- Holds one track gearmotor of a tracked robot above the hull's floor, and carries the small chain sprocket's bearing.
- Datum: the motor's mounting face, and the floor below it. The shaft axis is 80 mm above the floor.
- Motor: 42 mm gearhead behind the face, 28 mm pilot 2 mm high, 12 mm shaft, four M4 threads on a 35 mm circle at 45 degrees.
- Sprocket bearing: 17 x 26 x 5 mm, inner ring standing still, in the chain's plane 14 mm in front of the face.
- Floor: M5 threads 26 mm to each side of the shaft, 8 and 27 mm behind the face.
- Chain pull: up to 965 N, toward an axle 68 mm to one side and 59 mm lower. The chain needs 2 mm of adjustment each way.
- The deck is 109 mm above the floor. Dry inside.
- 30 a year.

The chain pulls in front of the motor, so the bracket has to take that pull itself and leave the shaft only torque. A hollow nose does it: 19 mm across, then a 17 mm journal for the bearing, with a 12.5 mm bore that clears the shaft. At 965 N and 8 mm from the plate, the nose sees about 14 MPa.

The plate is 6 mm thick. It is 68 mm wide at the foot, where the sideways pull has its longest lever, and 44 mm at the top. Behind it an 8 mm foot reaches 34 mm back under the motor. A hollow column rises from the foot to 56 mm, 3 mm short of the gearhead, and stiffens the plate against tilting.

Four slots in the foot, 10.9 mm long, let the bracket slide 2.7 mm each way along the floor. The chain runs at a slant, 68 mm across in 90 mm, so it gets 2.0 mm of that, which is what it needs; a slide of 2 mm would give it only 1.5 mm. The motor's screws are countersunk, so nothing stands up near the chain. I mill it in one piece from a 6061 block, which keeps nose and pilot in line, and leave it bright.

The part in CadQuery (millimetres):

```python
"""High motor bracket."""

import cadquery as cq

GUIDE = 0.012
CLEAR = {4: 4.5, 5: 5.5}
PAD_Z = 84
SPROCKET_T = 5.3
CHAIN_Y = 92
SPROCKET_Y = CHAIN_Y - SPROCKET_T / 2
PINION_BEARING = "6803"
CHAINS = {1: (34, 164)}  # by side: links, height of the motor
BRACKET_Y, BRACKET_T, BRACKET_HALF, BRACKET_HEEL, BRACKET_FOOT = 78, 6, 34, 44, 8
BRACKET_SCREW_X, BRACKET_SCREW_Y = 26, (51, 70)
BEARINGS = {"6803": (17, 26, 5, 8)}  # bore, outside, width, grams
MOTOR_PCD = {42: 35}
MOTOR_FACE = {42: (28, 12, 4)}  # pilot, shaft, thread


def make_high_motor_bracket():
    """The sprocket runs on a ball bearing on its hollow nose, in the chain's plane, so the gearhead's shaft only passes torque.."""
    height, heel, seat = CHAINS[1][1] - PAD_Z, BRACKET_HEEL - BRACKET_Y, SPROCKET_Y - BRACKET_Y
    (journal, _, width, _), (pilot, stub, m) = BEARINGS[PINION_BEARING], MOTOR_FACE[42]

    side_view = [(BRACKET_HALF, 0), (BRACKET_HALF, BRACKET_FOOT), (22, height + 23)]
    plate = (
        cq.Workplane("XZ")
        .polyline(side_view + [(-x, z) for x, z in side_view[::-1]])
        .close()
        .extrude(-BRACKET_T)
        .edges("|Y and >Z")
        .fillet(12)
    )
    foot = cq.Workplane("XY").center(0, heel / 2).rect(2 * BRACKET_HALF, -heel).extrude(BRACKET_FOOT)

    # a hollow column under the high motor
    column_view = [(19, 0), (19, BRACKET_FOOT), (12, BRACKET_FOOT), (15, height - 24)]
    column = (
        cq.Workplane("XZ")
        .polyline(column_view + [(-x, z) for x, z in column_view[::-1]])
        .close()
        .extrude(-heel)
        .edges("|Y and >Z")
        .fillet(5)
        .edges(cq.selectors.BoxSelector((-13, heel, BRACKET_FOOT - 1), (13, 0, BRACKET_FOOT + 1)))
        .fillet(5.5)
    )
    hollow = (
        cq.Workplane("XZ")
        .center(0, (BRACKET_FOOT + height - 28) / 2)
        .rect(18, height - 28 - BRACKET_FOOT)
        .extrude(-heel)
        .edges("|Y")
        .fillet(5.5)
    )

    nose = (
        cq.Workplane("ZX", origin=(0, 0, height))
        .circle((journal + 2) / 2)
        .extrude(seat)
        .union(cq.Workplane("ZX", origin=(0, seat, height)).circle((journal - GUIDE) / 2).extrude(width))
    )
    bracket = plate.union(foot).union(column.cut(hollow)).union(nose)

    bracket = bracket.cut(cq.Workplane("ZX", origin=(0, 0, height)).circle(pilot / 2).extrude(2.2))
    bracket = bracket.cut(cq.Workplane("ZX", origin=(0, 0, height)).circle((stub + 0.5) / 2).extrude(seat + width))
    bracket = (
        bracket.copyWorkplane(cq.Workplane("ZX", origin=(0, BRACKET_T, height)))
        .polarArray(MOTOR_PCD[42] / 2, 45, 360, 4)
        .cskHole(CLEAR[m], 2.24 * m, 90, depth=BRACKET_T)
    )

    slots = (
        cq.Workplane("XY")
        .pushPoints([(s * BRACKET_SCREW_X, y - BRACKET_Y) for s in (-1, 1) for y in BRACKET_SCREW_Y])
        .slot2D(2 * 2.7 + CLEAR[5], CLEAR[5])
        .extrude(BRACKET_FOOT)
    )
    return bracket.cut(slots)  # to tension the chain by 2 mm each way, along its slant


result = make_high_motor_bracket()
```
